- Fixed ring of a cycloidal gear; it also carries the motor's stator. z = 0 is the front face of the joint's mounting flange, output plus.
- Gear: 26 rollers, 3 × 8 mm, on a 50 mm circle, centred at z = −9.98 with 0.2 mm end play; a 0.38 mm washer at each end.
- Two bearings, 55 mm outside, 6 wide, outer faces at z = 0.5 and −20.46.
- Housing: 58 mm bore, web back at z = −2.5. On 63.5 mm: ten M3 screws from 90°, four 3 mm spring pins at 36, 108, 180, 216°.
- Stator: 58 mm bore, z = −10.5 to −19.5; 3.1 mm peg at 90°, 30.7 mm out.
- Sensor board at z = −6; M2 screws at 0° and 288°, 33 mm out. Leads pass forward near 250°.
- 75 N m peak, about 330 N per roller; 75 W of heat.
- 1,000 yearly.

One ring holds rollers, bearings and stator, so their centres agree without stacked fits. It is turned from hollow 42CrMo4 bar and its bores are ground. The roller seats are then milled true to those bores, reamed as whole 3.01 mm holes and opened by the 50 mm bore.

Each seat wraps half its roller. At peak, 330 N on 3 × 4 mm is 28 MPa, so the seats need no hardening and no grinding afterwards.

The bearing bores end at shoulders 8.2 mm apart, which sets the rollers' end play. The wall is 1.5 mm round the bearings and 2.5 mm behind the rollers.

A 70 mm flange, 3.5 mm thick, takes the M3 threads and spring pins and spreads heat into the housing. A 60 mm collar stops the stator at z = −10.5, with a notch for its peg. Five 13 mm scallops in the flange save weight and let the leads through. The ring is blackened.

The model, in FreeCAD:

```python
"""Pin ring."""

import math

import FreeCAD as App
import Part
from FreeCAD import Vector

WEB_Z = -2.5
EDGE = 0.2
LEAD_IN = 0.3
GLUE_PLAY = 0.04
FINE_PLAY = 0.01
PLATE_SCREWS, PLATE_PCD, PLATE_START = 10, 63.5, 90
DRILL_POINT = 118
CLEARANCE = {1.6: 1.8, 2: 2.4, 2.5: 2.7, 3: 3.4}
MAIN_BEARING = (45, 55, 6, 47.8, 52.2, 2.8, 32)  # 6709-2RS, on j6 seats in H6 bores
MAIN_OD, MAIN_W = MAIN_BEARING[1:3]
LOBES = 25  # the ratio
RING_PINS, RING_PIN_D, RING_PIN_L, RING_PCD, PIN_FLOAT = LOBES + 1, 3, 8, 50, 0.2
WASHER_T = 0.38
MAIN_FRONT_Z = 0.5  # of the outer ring
LAND_FRONT_Z = MAIN_FRONT_Z - MAIN_W - WASHER_T
LAND_REAR_Z = LAND_FRONT_Z - RING_PIN_L - PIN_FLOAT
MAIN_REAR_Z = LAND_REAR_Z - WASHER_T - MAIN_W
RING_OD, RING_NOSE_Z, RING_FLANGE_D, RING_FLANGE_Z, RING_COLLAR_D = 58, -0.6, 70, -6, 60
SEAT_MOUTH = 3.4  # the lead-in of pin seats and dowel holes
DOWEL_D = 3
DOWEL_ANGLES = (36, 108, 180, 216)
SCALLOP_D, SCALLOP_R, SCALLOP_ANGLES = 13, 36.7, (72, 144, 250, 256.5, 324)
PEG_D, PEG_L, PEG_R, PEG_ANGLE = 3.2, 2.2, 30.7, 90  # clocks the stator to the Hall board
STACK_Z = -10.5
BOARD_ANGLE = 324
BOARD_HOLE_R = 33
BOARD_HOLE_ANGLE = 36
BOARD_SCREW_ANGLES = (BOARD_ANGLE - BOARD_HOLE_ANGLE, BOARD_ANGLE + BOARD_HOLE_ANGLE)
BOARD_POCKET_W = 4.4
BOARD_SEAT_Z = -4.4
RING_SECTION = [
    (MAIN_OD, RING_NOSE_Z, LEAD_IN), (RING_OD - GLUE_PLAY, RING_NOSE_Z, LEAD_IN), (RING_OD - GLUE_PLAY, WEB_Z), (RING_FLANGE_D, WEB_Z, EDGE),
    (RING_FLANGE_D, RING_FLANGE_Z, EDGE), (RING_COLLAR_D, RING_FLANGE_Z), (RING_COLLAR_D, STACK_Z), (RING_OD - GLUE_PLAY, STACK_Z),
    (RING_OD - GLUE_PLAY, MAIN_REAR_Z, LEAD_IN), (MAIN_OD, MAIN_REAR_Z, LEAD_IN), (MAIN_OD, LAND_REAR_Z), (RING_PCD, LAND_REAR_Z),
    (RING_PCD, LAND_FRONT_Z), (MAIN_OD, LAND_FRONT_Z)]
AXIS = Vector(0, 0, 1)


def spaced(count, start=0):
    return [start + 360 * k / count for k in range(count)]


def circle_of(pcd, angles, z=0):
    """Places on a pitch circle, each turned with its angle."""
    place = App.Placement(Vector(pcd / 2, 0, z), App.Rotation())
    return [App.Placement(Vector(), App.Rotation(AXIS, a)) * place for a in angles]


def from_rear(places):
    """The places turned over, with their x towards the ring's axis."""
    turn = App.Placement(Vector(), App.Rotation(Vector(0, 1, 0), 180))
    return [place * turn for place in places]


def copies(shape, places):
    return [shape.transformed(place.toMatrix()) for place in places]


def outline(section):
    """The corners of a half section in the XZ plane, with its chamfers cut."""
    corners, points = [Vector(c[0] / 2, 0, c[1]) for c in section], []
    for k, (corner, given) in enumerate(zip(corners, section)):
        if len(given) == 3:
            points += [corner + (other - corner).normalize() * given[2] for other in (corners[k - 1], corners[(k + 1) % len(corners)])]
        else:
            points.append(corner)
    return points


def revolved(section):
    points = outline(section)
    return Part.Face(Part.makePolygon(points + points[:1])).revolve(Vector(), AXIS, 360)


def through_hole(diameter):
    return Part.makeCylinder(diameter / 2, -MAIN_REAR_Z, Vector(0, 0, MAIN_REAR_Z))


def countersunk_hole(diameter, depth):
    """A hole down from the origin, with the mouth of a seat."""
    sink = (SEAT_MOUTH - diameter) / 2 / math.tan(math.radians(DRILL_POINT / 2))
    return revolved([(0, 0), (SEAT_MOUTH, 0), (diameter, -sink), (diameter, -depth), (0, -depth)])


# the seam of the revolved faces lies in a scallop and a pin seat
ring = revolved(RING_SECTION).rotated(Vector(), AXIS, SCALLOP_ANGLES[2])

ring = ring.cut(copies(countersunk_hole(RING_PIN_D + FINE_PLAY, LAND_FRONT_Z - LAND_REAR_Z),
                       from_rear(circle_of(RING_PCD, spaced(RING_PINS), LAND_REAR_Z))))
ring = ring.cut(copies(through_hole(3), circle_of(PLATE_PCD, spaced(PLATE_SCREWS, PLATE_START))))
ring = ring.cut(copies(countersunk_hole(DOWEL_D, WEB_Z - MAIN_REAR_Z), circle_of(PLATE_PCD, DOWEL_ANGLES, WEB_Z)))
ring = ring.cut(copies(through_hole(CLEARANCE[2]), circle_of(2 * BOARD_HOLE_R, BOARD_SCREW_ANGLES)))

# pockets for the heads of the board's screws, open to the rim
pocket_h = WEB_Z - BOARD_SEAT_Z
pocket = Part.makeCylinder(BOARD_POCKET_W / 2, pocket_h)
pocket = pocket.fuse(Part.makeBox(BOARD_POCKET_W, BOARD_POCKET_W, pocket_h, Vector(0, -BOARD_POCKET_W / 2, 0))).removeSplitter()
ring = ring.cut(copies(pocket, circle_of(2 * BOARD_HOLE_R, BOARD_SCREW_ANGLES, BOARD_SEAT_Z)))

# they save weight, and let the phase leads and the board's wires out
ring = ring.cut(copies(through_hole(SCALLOP_D), circle_of(2 * SCALLOP_R, SCALLOP_ANGLES)))

ring = ring.cut(copies(Part.makeCylinder(PEG_D / 2, PEG_L), circle_of(2 * PEG_R, [PEG_ANGLE], STACK_Z)))

result = ring.removeSplitter()
Part.show(result)
```
